In a pipette's three-ring volume counter, this ring shows the tens and must move one digit, 36°, when its PA6 carry pinion makes a quarter turn. Measured up from the handle's lower cross wall, the ring turns freely on a 10.2 mm PA6 sleeve whose two barbs stand out to 11.2 mm across between 0.4 and 2.2 mm; the pinion has eight teeth of module 0.7, lies 9.8 mm from the ring's axis and starts at 11.6 mm, and the next ring, with a 15 mm drum, starts at 12.9 mm. A tongue of the display window comes within 7.1 mm of the axis from 0.7 to 3 mm, and the surrounding bay is 16.8 mm across; loads are only friction, at 4 to 40 °C, and 100,000 are needed a year.

A quarter turn of an eight-tooth pinion passes two teeth. For that to be a tenth of a turn, the ring needs 20 teeth, and at module 0.7 the centres are then (20 + 8) × 0.7 / 2 = 9.8 mm apart, as given. The teeth are 1.3 mm wide at the upper end, and the drum stops 0.1 mm below the pinion.

The drum matches its neighbour's 15 mm and is plain over its length of 4.3 mm, to take the digits. Below it the ring is reduced to about 13.7 mm, which clears the window's tongue by almost 0.3 mm.

Ten marks all alike would not show which digit is set, so the drum carries the numerals 0 to 9, 36° apart. That is 15π / 10 = 4.7 mm round the drum, which gives room for numerals 3 mm high and 2 mm wide. They read up the ring's axis, so that the tens come before the next ring's digit. Each has its top toward the next higher one and its middle in line with a gap between two teeth. They are laser-marked after moulding, because numerals sunk by the mould would need slides.

The bore runs on the sleeve with 0.1 to 0.2 mm a side. Its first 2.4 mm are opened to 11.7 mm so that the barbs do not drag, which leaves a wall of 0.9 mm there, enough for a part that carries only friction.

Acetal runs freely on the PA6 sleeve and pinion, and a black grade made for laser marking gives pale numerals. The teeth lie along the axis and the drum is plain, so the injection mould opens in that direction without slides.

The model, in CadQuery:

```python
"""Tens ring.

X runs up the ring's axis from its lower end, 0.1 mm above the handle's lower cross wall.
Constants that end in _X are places along the pipette, from the end of its tip cone."""

import math
import cadquery as cq

PLAY, RUN = 0.1, 0.15  # a side, between mouldings that lie together and that run
WALL = 2.2
LOWER_WALL_X = 125.8
RING_R = 7.5
TENS_GEAR_X = 139.5
MODULE = 0.7
RING_TEETH = 20
TOOTH_WIDTH = 1.3
TENS_X = LOWER_WALL_X + WALL + PLAY
DRIVE_D = 10.2
TOOTH_ANGLE = 360 // RING_TEETH
RING_BORE = DRIVE_D / 2 + RUN


def turned(*corners):
    """Revolves an outline of (x, radius) about X."""
    return cq.Workplane("XY").polyline(corners).close().revolve(360, (0, 0, 0), (1, 0, 0))


def gear(module, count, angles, tip, x, width):
    """Involute teeth of a wheel of count teeth, at the given angles, on its root circle."""
    pitch, pressure, backlash = module * count / 2, math.radians(20), 0.1 * module
    base, root = pitch * math.cos(pressure), pitch - 1.25 * module
    thickness = module * math.pi / 2 - backlash

    def flank(r, side):
        roll = math.acos(min(base / r, 1))
        half = thickness / (2 * pitch) + math.tan(pressure) - pressure - math.tan(roll) + roll
        return r * math.cos(half), side * r * math.sin(half)

    middle = (base + tip) / 2
    tooth = (
        cq.Workplane("YZ", origin=(x, 0, 0))
        .moveTo(*flank(root - 0.2, -1))
        .lineTo(*flank(base, -1))
        .threePointArc(flank(middle, -1), flank(tip, -1))
        .threePointArc((tip, 0), flank(tip, 1))
        .threePointArc(flank(middle, 1), flank(base, 1))
        .lineTo(*flank(root - 0.2, 1))
        .close()
        .extrude(width)
    )
    wheel = cq.Workplane("YZ", origin=(x, 0, 0)).circle(root).extrude(width)
    for angle in angles:
        wheel = wheel.union(tooth.rotate((0, 0, 0), (1, 0, 0), angle))
    return wheel


def ring_gear(x):
    # gives a ring the teeth by which the pinion moves it on
    angles = range(TOOTH_ANGLE // 2, 360, TOOTH_ANGLE)
    return gear(MODULE, RING_TEETH, angles, RING_R - 0.03, x, TOOTH_WIDTH)


drum = TENS_GEAR_X - TENS_X
# the drum is plain: the numerals 0 to 9 are laser-marked on it, each in line with every second gap between the teeth
ring = (
    turned((0, 0), (0, 6.8), (drum - 4.3, 6.9), (drum - 4.3, RING_R - 0.05), (drum, RING_R), (drum, 0))
    .union(ring_gear(drum))
)
# its bore clears the drive sleeve's barbs
bore = turned(
    (0, 0),
    (0, 5.88),
    (2.4, 5.84),
    (2.4, RING_BORE + 0.06),
    (drum + TOOTH_WIDTH, RING_BORE - 0.04),
    (drum + TOOTH_WIDTH, 0),
)

result = ring.cut(bore)
```
